- The ground contact of a log lifter. The tool rocks over it through about 85 degrees while raising a log, then stands on it.
- Carried at its middle by an upright steel leg, 12 mm thick along the foot and 25 mm fore and aft, whose end is shaped to suit. Joined for good.
- Must keep the tool from tipping sideways on soft ground.
- Load: 1.2 kN, and on stony ground all of it may land on one end.
- The leg stands no more than 160 Nm of sideways bending.
- Any hollow must be closed against soil with stock parts.
- Left out in rain and frost.
- 4,000 a year.

A round foot rocks without an edge that digs in, and a tube is the lightest way to make one. Stock 32 x 2.5 mm tube in S235 only needs sawing and deburring. It is then welded to the leg and powder-coated with it.

The foot should be wide for stability, but the leg sets the limit: 160 Nm at 1.2 kN allows 133 mm to each side. The tube is 244 mm long, so a load on its end makes 146 Nm. Stock plugs with 3 mm heads bring it to 250 mm.

The tube itself has plenty in hand. From the leg's face to the end is 116 mm, so it bends with 139 Nm, and a section modulus of 1,590 mm³ gives 88 MPa. The 27 mm bore is left as it comes, since ribbed plugs for this tube are a stock item.

CAD program (CadQuery, mm):

```python
"""Foot."""

import cadquery as cq

FOOT_D, FOOT_SPAN, PLUG_HEAD = 32, 250, 3
FOOT_T = 2.5
FOOT_L = FOOT_SPAN - 2 * PLUG_HEAD

result = (
    cq.Workplane("XY")
    .circle(FOOT_D / 2)
    .circle(FOOT_D / 2 - FOOT_T)
    .extrude(FOOT_L / 2, both=True)
)
```
